A robot's lifting jack comes up through a slot in the deck and swings a little as it works. This part keeps rain and dirt out round it.

- It lies on a raised rim: 128 × 50 mm outside with 11 mm corners, and an opening of 116 × 38 mm with 5 mm corners.
- The jack's tube is 32 mm thick and leans about 42 degrees from upright, along the slot. At its usual place its axis crosses the rim's plane 1 mm behind the slot's centre.
- As the jack swings, the tube covers everything from 28 mm ahead of the centre to 53 mm behind it.
- It must not hinder the jack, and sees sun and rain.
- Yearly need: 25.

Something has to close the slot and yet give way to the tube, so I use a flat sheet of 2 mm EPDM, which stands sun and rain. It is laser-cut to the rim's outline and glued down.

A leaning 32 mm tube cuts the sheet in an oval about 43 mm long. The hole is therefore 47 × 33 mm, at the tube's usual place. A hole for the whole swing would be over 80 mm long and about half open. Instead a 0.6 mm slit runs along the middle from 36 mm ahead of the centre to 57 mm behind it, beyond both ends of the swing. Cross slits at its ends, as wide as the rim's opening, free two lips. The tube parts them as it moves, and they close again behind it.

The hole itself can't close, though. At the rear end of the swing the tube leaves about 29 mm of it open ahead, 33 mm wide, and at the front end about 10 mm behind. The flat sheet alone would let rain and dirt in there and keep them out only near the jack's usual place. So a gaiter of 1 mm EPDM, made up from sheet with glued seams, stands over it. Its foot is 5 mm wide and glued all round to the apron's border above the rim. A hose clip holds its 12 mm neck on the tube, with the neck's lower edge 80 mm up the tube from the apron at the usual place.

Over the whole swing that edge is at most 132 mm from where the gaiter rises in front and 53 mm from where it rises behind. The gaiter is 138 mm long in front and 61 mm behind, so it never pulls on the jack, and it folds as the tube moves. The model shows it drawn out straight, which puts its neck 95 mm up the tube.

The part in CadQuery (millimetres):

```python
"""Slot apron. Lies on the slot's rim and shuts it round the jack, which parts its two lips as it swings.
A gaiter covers the hole that the jack leaves open at the ends of its swing. It is drawn out straight.
The slot's centre is at x = 22, x runs to the rear, and z = 0 lies on the rim."""

import cadquery as cq

NOSE_X = -440
TAIL_X = 468
DECK = [(NOSE_X, 263), (-165, 334), (112, 334), (322, 453), (TAIL_X, 453)]
SEAL_T = 2
COVER_T = 2
DECK_TOP = SEAL_T + COVER_T
SLOT_X, SLOT_W, SLOT_RIM, LIP_X, SLIT_W = (-36, 80), 38, 6, (-14, 79), 0.6
APRON_Z = DECK[1][1] + DECK_TOP + SLOT_RIM
SHOULDER = (428, 0, 418)
ARM_ANGLE = 21
CROSS_X = (-262, -617)
LIFT_ON_ARM = (CROSS_X[0], 15)
JACK_D = 32
JACK_FOOT = (-160, 0, 145)
GAITER_T, GAITER_FOOT, NECK_UP, NECK_L = 1, 5, 95, 12  # the neck is clipped on 80 mm up the tube, which leaves slack for the swing

ARM = cq.Location(cq.Vector(*SHOULDER), cq.Vector(0, 1, 0), ARM_ANGLE)
LIFT_PIN = cq.Vector(*(ARM * cq.Location(cq.Vector(LIFT_ON_ARM[0], 0, LIFT_ON_ARM[1]))).toTuple()[0])


def deck_slot(grown=0, z=0):
    """The way of the lift jack through the deck."""
    return (
        cq.Sketch()
        .rect(SLOT_X[1] - SLOT_X[0] + 2 * grown, SLOT_W + 2 * grown)
        .vertices()
        .fillet(5 + grown)
        .reset()
        .moved(cq.Location(cq.Vector(sum(SLOT_X) / 2, 0, z)))
    )


way = (LIFT_PIN - cq.Vector(*JACK_FOOT)).normalized()
x = JACK_FOOT[0] + (APRON_Z + SEAL_T / 2 - JACK_FOOT[2]) * way.x / way.z
inside = SLOT_RIM - GAITER_FOOT
neck_plane = cq.Plane(
    origin=(x + NECK_UP * way.x, 0, SEAL_T / 2 + NECK_UP * way.z),
    xDir=(way.z, 0, -way.x),
    normal=way.toTuple(),
)


def neck(grown=0):
    """The gaiter's round end, square to the jack's tube."""
    return cq.Sketch().circle(JACK_D / 2 + grown).moved(cq.Location(neck_plane))


gaiter = (
    cq.Workplane("XY")
    .placeSketch(deck_slot(SLOT_RIM, SEAL_T))
    .extrude(GAITER_T)  # its foot, glued to the apron's border
    .union(
        cq.Workplane("XY")
        .placeSketch(deck_slot(inside + GAITER_T, SEAL_T), neck(GAITER_T))
        .loft(ruled=True)
    )
    .union(cq.Workplane(neck_plane).circle(JACK_D / 2 + GAITER_T).extrude(NECK_L))
    .cut(
        cq.Workplane("XY")
        .placeSketch(deck_slot(inside, SEAL_T - GAITER_T / 2), neck())
        .loft(ruled=True)
    )
    .cut(cq.Workplane(neck_plane).circle(JACK_D / 2).extrude(2 * NECK_L))
)

apron = (
    cq.Workplane("XY")
    .placeSketch(deck_slot(SLOT_RIM))
    .extrude(SEAL_T)
    .cut(
        cq.Workplane("XY")
        .center(x, 0)
        .slot2D(round(JACK_D / way.z) + 4, JACK_D + 1)
        .extrude(SEAL_T)
    )
    .cut(
        cq.Workplane("XY")
        .center(sum(LIP_X) / 2, 0)
        .rect(LIP_X[1] - LIP_X[0], SLIT_W)
        .extrude(SEAL_T)
    )
    .cut(
        cq.Workplane("XY")
        .pushPoints([(edge, 0) for edge in LIP_X])
        .rect(SLIT_W, SLOT_W)
        .extrude(SEAL_T)
    )
    .union(gaiter)
)

result = apron
```
